Please design the front window of an infrared transmitter. It passes 940 nm light, hides the inside and keeps out a water jet (IP65) from -25 to +55 °C.

Datum: mid-width, at the body's foot, level with the front edges of its flat sides; y back, z up. Above and below the window the body's lips bow forward, to y -1.5 at mid-width. The body is 30 mm wide. Its joint for the window runs, seen from the side, in a curve through (y 4.5, z 9), (7.3, 48) and (8.5, 86.5). Behind the joint the body is open, 26 wide and from z 11.8 to 84.5, with 2.5 corners. It is glass-filled PBT.

A lens has its flat front at y 3. An inner carrier offers two barbed fingers at z 59.5: barbs 3 wide, tips at x ±12.1, rear faces at y 14.2. Use them to hold the window while any sealant cures. We need 30,000 a year.

Red acrylic passes the infrared and moulds clear in polished steel. The pane is 2 mm thick with its inner face at y 2.5, which leaves 0.5 mm to the lens. Its sides wrap back to the curved joint, and the two upright front edges are rounded to 1.2 mm.

Acrylic and PBT expand differently, about 0.16 mm over the 77 mm height for 45 K, so a rigid bond would be strained at every cold start. The rim seats on an outer land, and inside it runs a channel 1.1 wide and 0.8 deep for elastic glue. Each end has 0.25 mm of room.

Two straps reach into the body, 6.9 mm wide and 1.1 thick at the joint, and taper to 6.8 and 0.96 at their ends. Each has an eye 3.6 x 2.4 mm that snaps over a barb with 0.2 mm of play, enough to hold the pane until the glue sets. Two slides in the mould form the eyes.

CAD program (CadQuery, mm):

```python
"""Window."""

from math import radians, tan
import cadquery as cq

WIDTH = 30
HALF = WIDTH / 2
BOW = 1.5
WALL = 2
DRAFT, CORE_DRAFT = 1, 0.5
SLOPE = tan(radians(DRAFT))
PLAY = 0.2
SEAM = 0.1
FLOOR, CEILING, ROOM_R = 11.8, 84.5, 2.5
SILL, LINTEL = 9, 86.5
RIM = [(4.5, SILL), (7.3, 48), (8.5, LINTEL)]  # the window's joint, seen from the side
PANE_Y, PANE_R = 0.5, 1.2
GLUE_W, GLUE_LINE, END_GAP = 1.1, 0.8, 0.25  # a channel for elastic glue inside the land on which the window seats
LATCH_X, LATCH_Z, LATCH_W, LATCH_END = 11.7, 59.5, 7, 16.5  # the window's two eyes
BARB_Y = 14.2
BARB_W = 3
BARB_L = 2
PIVOT_Y = 12


def rearward(y, z=0):
    """A workplane across the body that faces the rear."""
    return cq.Workplane(cq.Plane(origin=(0, y, z), xDir=(-1, 0, 0), normal=(0, 1, 0)))


def rounded(width, length, corner):
    """A rectangle with round corners."""
    return cq.Sketch().rect(width, length).vertices().fillet(corner)


def mouth(shift=0):
    """The room between the lips, in front of the window's joint."""
    rim = [(y + shift, z) for y, z in RIM]
    return (
        cq.Workplane("YZ")
        .moveTo(*rim[0])
        .threePointArc(rim[1], rim[2])
        .lineTo(-BOW - 1, LINTEL + (rim[2][0] + BOW + 1) * SLOPE)
        .lineTo(-BOW - 1, SILL - (rim[0][0] + BOW + 1) * SLOPE)
        .close()
        .extrude(WIDTH, both=True)
    )


def bore_section(y, grow=0):
    """The housing's inner section as it starts, laid at y."""
    return rearward(y, (FLOOR + CEILING) / 2).placeSketch(
        rounded(WIDTH - 2 * WALL + 2 * grow, CEILING - FLOOR + 2 * grow, ROOM_R + grow)
    )


def straps(outer):
    """The window's two latches: straps with an eye."""
    inner, root = LATCH_X - SEAM, PANE_Y + WALL
    eye = cq.Workplane(origin=(0, BARB_Y - BARB_L / 2, LATCH_Z)).box(
        WIDTH, BARB_L + 2 * PLAY, BARB_W + 3 * PLAY
    )
    return (
        rearward(root, LATCH_Z)
        .rarray(inner + outer, 1, 2, 1)
        .rect(outer - inner, LATCH_W)
        .extrude(LATCH_END - root, taper=CORE_DRAFT)
        .cut(eye)
    )


back, inside = RIM[2][0], PANE_Y + WALL
window = (
    cq.Workplane("XZ", origin=(0, back, (SILL + LINTEL) / 2))
    .rect(WIDTH, LINTEL - SILL - 2 * END_GAP)
    .extrude(back - PANE_Y, taper=CORE_DRAFT)
    .faces("<Y")
    .edges("|Z")
    .fillet(PANE_R)
    .cut(bore_section(inside).extrude(back, taper=-CORE_DRAFT))
)
# Latches, rooted in the side walls
window = window.union(straps(HALF - 1))
# Land and glue channel
window = window.intersect(mouth())
window = window.cut(bore_section(0, GLUE_W).extrude(PIVOT_Y).cut(mouth(-GLUE_LINE)))
window = window.union(straps(HALF - WALL - PLAY))

result = window
```
